- Leads cables through a spinning motor in a robot wrist, and carries the encoder ring that reads the output's angle. It turns with the output.
- Datum: the end fixed in the output flange; positions along the axis.
- 0 to 8.5: the flange's Ø11.96 bore, a press seat.
- 31 to 86: the motor shaft and the gear's input around it, Ø13 inside, 3,000 rpm.
- 39.3 to 42.3: the shaft's rubber seal, for a 12 mm surface, holding back grease.
- 86.8 to 90.8: a 12 × 18 × 4 ball bearing.
- 92.2 to 97.4: the encoder ring, 11.5 bore with a set screw.
- Inside: wires that twist 175° either way, and plugs of up to 5.8 × 3, one at a time.
- Load: seal and bearing drag only. 900 a year.

Cables want a large bore, and the Ø13 shaft limits the outside. A Ø11.99 tube with a 9 mm bore leaves 0.5 mm of air around it and a 1.5 mm wall. The widest plug measures √(5.8² + 3²) = 6.5 mm across its corners, so it passes.

The seal rubs at π × 0.012 × 50 = 1.9 m/s, which needs a hard, smooth surface that won't rust. Stainless 304 is smooth and rust-free without plating, so the ground size stays true. But alone it is too soft: it has about 200 HV where a seal's track wants about 450 (45 HRC), and the lip would wear a groove. So after grinding the tube gets a low-temperature case hardening, about 0.02 mm deep and about 1,000 HV hard; it keeps the size and the resistance to rust.

Press seat, seal track and bearing seat all share one diameter. They are ground in one holding, so the bearing's seat runs true to the fixed end. In the flange the tube has 0.03 mm of interference; its first millimetre tapers to Ø11.4 to start the press. At the far end a step down to Ø11.48 locates the encoder ring. This end goes in through the rubber seal, and a sharp step edge at Ø11.99 could cut the lip. So the last millimetre ahead of the step, from 91.2 to 92.2, tapers to Ø11.7, with its edges lightly polished round before hardening; that clears the bearing and leaves the ring 0.1 mm of shoulder. Both bore edges are chamfered to protect the wires. It is turned from drawn tube, half from each end.

The part in FreeCAD (millimetres):

```python
"""Small centre tube. The end fixed in the output flange is at z = -48, and +z runs toward the encoder ring."""

import math
import FreeCAD as App
import Part
from FreeCAD import Vector

PRESS = 0.02  # the encoder ring's seat is this much under the ring's bore
FINE = 0.01  # play of a ground pilot, and of a bearing ring that slides
TUBE_LEAD_LENGTH, TUBE_LEAD_OVER = 1, 0.2  # the taper that opens the seal's lip, and how much wider its small end is than the encoder ring's bore

# outside
out = 53
# gear unit, size 14
gear_face, gear_length = -42.5, 34
# motor shaft, bearings and seals
front = (25, 32, 4)
front_lip = 0.8
# motor, carrier and brake
stack, end_turn, overhang = 12, 2.5, 0
rear_wall = 6
brake_height = 10
# centre tube, encoders and board
tube, tube_bore, tail_bearing = 12, 9, (12, 18, 4)

RIM_HEIGHT = 2  # the bright edge of a coupling ring
CAVITY_HEIGHT, FLOOR = 6.5, 5  # of the encoder bracket
MAGNET_TRACK, MAGNET_HUB = 2, 3.2  # an encoder ring's height in two parts
GEAR_RECESS = 2.5
SHAFT_SEAL_WIDTH = 4

# heights along a joint's axis, from the output to the cap
flange_z = -out + RIM_HEIGHT
gear_back = gear_face + gear_length
shaft_z = gear_back - GEAR_RECESS
seal_z = shaft_z + 0.5
front_z = seal_z + SHAFT_SEAL_WIDTH + front_lip
front_top = front_z + front[2]
flange_top = front_top - overhang
stack_z = flange_top + 0.5 + end_turn
wall_z = stack_z + stack + end_turn + 0.5
brake_z = wall_z + rear_wall
bracket_z = brake_z + brake_height
floor_z = bracket_z + CAVITY_HEIGHT
floor_top = floor_z + FLOOR
magnet_z = floor_top + 0.4
tube_z = flange_z + 3
magnet_seat = tail_bearing[0] - 0.5


def chamfered(corners):
    """(radius, z) points from (diameter, z) corners; a third number chamfers its corner."""
    points, flat = [], [(c[0] / 2, c[1]) for c in corners]
    for k, (corner, here) in enumerate(zip(corners, flat)):
        if len(corner) == 2:
            points.append(here)
            continue
        for other in (flat[k - 1], flat[(k + 1) % len(flat)]):
            share = corner[2] / math.dist(here, other)
            points.append(tuple(a + (b - a) * share for a, b in zip(here, other)))
    return points


def half_section(corners):
    points = [Vector(r, 0, z) for r, z in chamfered(corners)]
    return Part.Face(Part.makePolygon(points + points[:1]))


end = magnet_z + MAGNET_TRACK + MAGNET_HUB
corners = [
    (tube_bore, tube_z, 0.3), (tube - 0.6, tube_z), (tube - FINE, tube_z + 1),
    (tube - FINE, magnet_z - TUBE_LEAD_LENGTH), (magnet_seat + TUBE_LEAD_OVER, magnet_z),
    (magnet_seat - PRESS, magnet_z), (magnet_seat - PRESS, end, 0.3), (tube_bore, end, 0.3),
]  # after grinding, the taper's edges are polished round and the tube is case-hardened, about 0.02 deep

result = half_section(corners).revolve(Vector(0, 0, 0), Vector(0, 0, 1), 360)
Part.show(result)
```
